- This is the moving rod of a small linear actuator. It joins the piston to the customer's tool, over a 300 mm stroke at up to 250 mm/s.
- Datum: the rod's front end. A threaded socket screws in there, M13 × 1, 8.5 mm long, with its shoulder on the end face.
- The piston's M13 × 1 spigot, 8 mm long, enters the rear end; its shoulder is at 334.5 mm.
- Outside, it slides in a 16 mm bronze bushing, 12 mm long, and under a rubber lip seal.
- Inside, a turning screw's acetal support ring, 11.9 mm across, runs along the rod between the two threaded ends.
- Worst load: 115 N push, applied 328 mm ahead of the bushing's middle. Side load is carried elsewhere.
- Dry indoor air with some dust.
- Yearly need: 5,000.

A screw has to live inside, so the rod is a tube: drawn 304 stainless, 12 mm bore. The drawn bore serves as the support ring's track with 0.1 mm of play on diameter.

The outside is ground centreless to 15.92 mm. Hard chrome of 0.02 mm a side brings it to 15.96, a running fit in the bushing and a hard surface for the seal in dust.

Both ends are faced and tapped M13 × 1, 10 mm deep, so either spigot seats on its shoulder before its thread runs out. The wall outside the thread is (15.92 − 13) / 2 = 1.46 mm; 115 N over 66 mm² is under 2 MPa.

Buckling doesn't decide the wall. As a column fixed at the bushing, π² × 193,000 × 2,135 / (4 × 328²) gives over 9 kN. The outer edges are broken by 0.3 mm to spare the seal and bushing at assembly.

The part in FreeCAD (millimetres):

```python
"""Rod."""

import FreeCAD as App
import Part
from FreeCAD import Vector

STROKE = 300
SPARE = 2
BREAK = 0.3
ROD_BORE = 12
ROD_GROUND = 15.92
ROD_TAP_D = 13
ROD_TAP_DEEP = 10
ROD_OUT = 10.5  # from the actuator body's front to the socket's end face, with the rod drawn in
SOCKET_HEAD = 8
COVER_Y = 4.7
COVER_L = 22.8
BUMPER_L = 6
BUMPER_SUNK = 3.5
BUMPER_OUT = BUMPER_L - BUMPER_SUNK
PISTON_Y = COVER_Y + COVER_L + BUMPER_OUT + SPARE + STROKE
ROD_Y = SOCKET_HEAD - ROD_OUT
ROD_L = PISTON_Y - ROD_Y


def barrel(d, z0, z1):
    """A round step about Z."""
    return Part.makeCylinder(d / 2, z1 - z0, Vector(0, 0, z0))


def ease(shape, size, *rims):
    """Chamfers the round edges about Z that are given as (diameter, z)."""
    def wanted(e):
        return isinstance(e.Curve, Part.Circle) and any(
            abs(2 * e.Curve.Radius - d) < 1e-4
            and e.Curve.Center.distanceToPoint(Vector(0, 0, z)) < 1e-4
            for d, z in rims)
    return shape.makeChamfer(size, [e for e in shape.Edges if wanted(e)])


rod = barrel(ROD_GROUND, 0, ROD_L)
rod = rod.cut(barrel(ROD_BORE, 0, ROD_L))
rod = rod.cut(barrel(ROD_TAP_D, 0, ROD_TAP_DEEP))
rod = rod.cut(barrel(ROD_TAP_D, ROD_L - ROD_TAP_DEEP, ROD_L))
rod = ease(rod, BREAK, (ROD_GROUND, 0), (ROD_GROUND, ROD_L))

result = rod
Part.show(result)
```
